At each vertical corner of a shallow case lid, two plywood walls meet at a right angle. Design the piece that joins them and guards the edge. All sizes run from the lid's outer corner, where its top and two sides meet.

Both walls are 4.2 mm thick. Their outer faces lie 2.5 mm in from the outside and their edges stop 8.9 mm from the corner. The top's edge pieces end 19 mm down. A steel brace closes the lower end: its lip lies at 54.5 mm, but its inside radius begins at 52.5 mm, and there you must stop. Steel caps 1 mm thick wrap the corner from outside, with an inside radius of 2 mm, so your outer faces lie 1 mm in. Along each wall you have 19.4 mm before the next piece begins.

The loaded case may be tipped onto this edge, which then carries 150 N. Expect knocks and scratches in vans. Four per case, 40,000 a year.

Two panels have to be held by their edges without fasteners of their own, since caps and brace already close both ends. An extruded 6063 profile does this: an 18 mm angle with a fin inside each leg, which makes two slots 4.5 mm wide. Each panel sits about 9 mm deep between leg and fin. The fins cross and close a hollow 4.5 mm square in the corner, so the profile needs a hollow die with a mandrel.

Walls are 1.5 mm, or 1.1 mm under the flutes, so the section cools fairly evenly and the slots stay within what a die tongue can bear. The fins end 1 mm short of the legs. The outer corner has a 2 mm radius to fit the caps, and each outer face carries two flutes 0.4 mm deep.

The bar is sawn square to 33.1 mm, which leaves 0.4 mm in the 33.5 mm between its neighbours for the saw's scatter, and then anodised against scratches.

The part in CadQuery (millimetres):

```python
"""Lid upright, lying along x.

The origin is at mid-length on the profile's outer corner, taken as sharp:
1 mm in from both sides of the lid and 35.75 mm below its top.
"""

from math import sqrt

import cadquery as cq

HEIGHT = 240
SEAM = 184.5
LID_HIGH = HEIGHT - SEAM
T = 1  # sheet of the caps and the brace
SLACK = 0.4
WALL, LEG, SLOT, EDGE_R, DIE_R = 1.5, 18, 4.5, 2, 0.4  # edge profile
FLUTES, FLUTE_R, FLUTE_DEEP = (5.5, 12.5), 4, 0.4
CHANNEL = SLOT + 2 * WALL

length = LID_HIGH - T - EDGE_R - T - LEG - SLACK
flute_half = sqrt(FLUTE_R**2 - (FLUTE_R - FLUTE_DEEP) ** 2)  # half the width of a flute's mouth

section = cq.Workplane("YZ", origin=(-length / 2, 0, 0)).moveTo(0, 0)
for at in FLUTES:
    section = section.lineTo(at - flute_half, 0).threePointArc((at, FLUTE_DEEP), (at + flute_half, 0))
for point in [
    (LEG, 0),
    (LEG, WALL),
    (CHANNEL, WALL),
    (CHANNEL, CHANNEL - WALL),
    (LEG - 1, CHANNEL - WALL),
    (LEG - 1, CHANNEL),
    (CHANNEL, CHANNEL),
    (CHANNEL, LEG - 1),
    (CHANNEL - WALL, LEG - 1),
    (CHANNEL - WALL, CHANNEL),
    (WALL, CHANNEL),
    (WALL, LEG),
    (0, LEG),
]:
    section = section.lineTo(*point)
for at in reversed(FLUTES):
    section = section.lineTo(0, at + flute_half).threePointArc((FLUTE_DEEP, at), (0, at - flute_half))

bar = section.close().moveTo(WALL, WALL).rect(SLOT, SLOT, centered=False).extrude(length)

# the die radius goes on all long edges but the outer corner and the flutes
bar = (
    bar.edges("|X")
    .filter(
        lambda e: min(e.Center().y, e.Center().z) > 0.01
        or max(e.Center().y, e.Center().z) > LEG - 0.01
    )
    .fillet(DIE_R)
)
bar = (
    bar.edges("|X")
    .edges(cq.selectors.NearestToPointSelector((0, 0, 0)))
    .fillet(EDGE_R)
)

result = bar
```
